Two pivots in each press use the same pin, so 60,000 a year. It crosses a steel channel, 32 mm wide outside with 1.2 mm sides; the holes there will be made to suit your pin. Inside run two plastic bushes with 6.06 mm bores, on parts 28.6 mm wide over the bush flanges. They must turn freely, so fitting the pin must not squeeze the channel.

In the harder-worked position the legs of a plunger push up with 573 N through the bushes. A 20 mm handle tube on the same pin adds 267 N at the middle. The channel's sides take the sum. The pin is never removed. It gets wet with juice and shows on the outside.

Riveting a plain pin across both sides would pull the channel in on the bushes. This pin has a shoulder instead. The 5.9 mm shank ends at the inner face of the far side, and only a 5 mm tail goes through. The tail is rolled over against the shoulder, so it clamps that 1.2 mm side alone. At the other end a 9.5 mm head stops it.

The shank leaves 0.16 mm of play in the bushes. The tail is bored 3.6 mm so that it rolls easily. That makes it the weakest section in shear, and half of 840 N over 9.5 mm² is still only 44 MPa. Bending works the shank harder. The bushes bear about 2.35 mm in from the middle of each side's thickness. With the handle's whole push taken at mid-span, the moment is 286.5 × 2.35 + 133.5 × 15.4 = 2,730 N·mm. Over the 5.9 mm shank's section modulus of 20.2 mm³ that is 135 MPa at worst. Even soft 304 yields only at about 200 MPa, so the pin holds.

I choose 304, which resists juice and is ductile enough to roll. The pin is cold headed to shape, tumbled and blackened before fitting.

CAD program (FreeCAD, mm):

```python
"""Pivot pin. Shoulder pin as set: its hollow tail is rolled over one side of the lever, against the shoulder, so the channel keeps its width. Origin: under its head."""

import FreeCAD as App
import Part
from FreeCAD import Vector

LEVER_T = 1.2
PIN_D = 5.9
PIN_TAIL = 5
LEVER_W = 32
PIN_HEAD_D, PIN_HEAD_H = 9.5, 1.6
PIN_ROLL_D, PIN_ROLL_H, PIN_BORE, PIN_BORE_L = 7.4, 1.2, 3.6, 2.5

shoulder = LEVER_W - LEVER_T
top = LEVER_W + PIN_ROLL_H


def edges_at(shape, z):
    return [e for e in shape.Edges if abs(e.CenterOfMass.z - z) < 1e-4]


head = Part.makeCylinder(PIN_HEAD_D / 2, PIN_HEAD_H, Vector(0, 0, -PIN_HEAD_H))
head = head.makeFillet(1, edges_at(head, -PIN_HEAD_H))
shank = Part.makeCylinder(PIN_D / 2, shoulder)
tail = Part.makeCylinder(PIN_TAIL / 2, LEVER_T, Vector(0, 0, shoulder))
roll = Part.makeCylinder(PIN_ROLL_D / 2, PIN_ROLL_H, Vector(0, 0, LEVER_W))
bore = Part.makeCylinder(
    PIN_BORE / 2, PIN_ROLL_H + PIN_BORE_L, Vector(0, 0, LEVER_W - PIN_BORE_L)
)

pin = head.multiFuse([shank, tail, roll]).cut(bore)
pin = pin.makeFillet(0.9, edges_at(pin, top))

result = pin
Part.show(result)
```
